- What it does: covers a long wooden support so that a watercraft's hull slides onto it and rests there unmarked.
- Wooden core: 1,975 mm long, 60 wide, 40 high. The top edges are rounded to 12 mm. The last 130 mm of the top ramps down at 5 degrees.
- Underneath, the core is screwed to a flat steel tube, 60 mm wide, which ends 105 mm short of its front and 152 mm short of its ramped end, by four 6 mm screws on the centre line. The cover may lie between core and tube, but must keep clear of the screws.
- Hull load: 2.9 kN on each support. The hull is also dragged along it at every launch, from the ramped end.
- Sun, sand, salt water; it must dry out and not rot.
- 1,200 a year.

A hull dragged over sand calls for something soft, with no fixing where it rubs. Needle felt of polypropylene does not rot and lets water through. The fibre must be a UV-stabilised grade, since plain polypropylene turns brittle in the sun. At 2,900 N over the flat of the top, 1,845 x 36 mm between the roundings and short of the ramp, the pressure is only about 0.044 MPa, so 4 mm is thick enough to cushion the hull.

The felt is cut flat and wrapped round the core. It covers the top, the sides and both ends, so no raw edge faces the hull as it comes up the ramp. All four edges turn under the core by at least 15 mm, and the steel tube traps the two long ones over most of their length. Staples from below hold the edges to the core. The tube does not reach the two short ones, so these need staples of their own, or the hull drags the felt loose at the ramped end.

The turned edges are skived to a slant, so that they thin out toward the middle and do not end in a step. Between them a strip 16 to 30 mm wide stays bare along the centre line. The screws pass there without catching and winding up the felt.

The model, in FreeCAD:

```python
"""Bunk felt. Polypropylene needle felt, turned under the core and stapled; the steel tube traps its long edges.
Origin on the centre line of the core's underside, 285 from its front end; x runs toward the ramped end, z up."""

import FreeCAD as App
import Part
from FreeCAD import Vector
from math import radians, tan


def tand(a): return tan(radians(a))


BUNK_FROM, BUNK_TO, BUNK_W, BUNK_H, BUNK_R, RAMP, RAMP_ANGLE, FELT = -285, 1690, 60, 40, 12, 130, 5, 4
FELT_UNDER = 15


def bunk_form(inset=0):
    front, tail, half, top = BUNK_FROM + inset, BUNK_TO - inset, BUNK_W / 2 - inset, BUNK_H - inset
    points = [(front, inset), (tail, inset), (tail, top - RAMP * tand(RAMP_ANGLE)), (tail - RAMP, top), (front, top)]
    outline = Part.makePolygon([Vector(x, -half, z) for x, z in points + points[:1]])
    side = Part.Face(outline).extrude(Vector(0, 2 * half, 0))
    section = Part.makeBox(2 * BUNK_TO, 2 * half, top - inset, Vector(-BUNK_TO, -half, inset))
    long_top_edges = [
        e for e in section.Edges
        if e.BoundBox.XLength > BUNK_TO and e.CenterOfMass.z > top - 0.01
    ]
    section = section.makeFillet(BUNK_R - inset, long_top_edges)
    return side.common(section).Solids[0]


def felt_form(t):
    """The core's shape with its edges eased, and t of felt on it."""
    skin = bunk_form(2).makeOffsetShape(2 + t, 0.0001, inter=True, join=0)
    return Part.makeSolid(skin.Shells[0])


def felt_gap():
    """What the felt's skived edges leave bare under the core."""
    depth = FELT + 1
    run = depth * tand(60)
    front, tail, half = BUNK_FROM + FELT_UNDER, BUNK_TO - FELT_UNDER, BUNK_W / 2 - FELT_UNDER
    gap = Part.makeWedge(
        front, 0, -half, -half + run, front + run,
        tail, depth, half, half - run, tail - run,
    )
    # the wedge narrows along y; turn it to narrow downward
    gap.rotate(Vector(0, 0, 0), Vector(1, 0, 0), -90)
    return gap


result = felt_form(FELT).cut(felt_form(0)).cut(felt_gap())
Part.show(result)
```
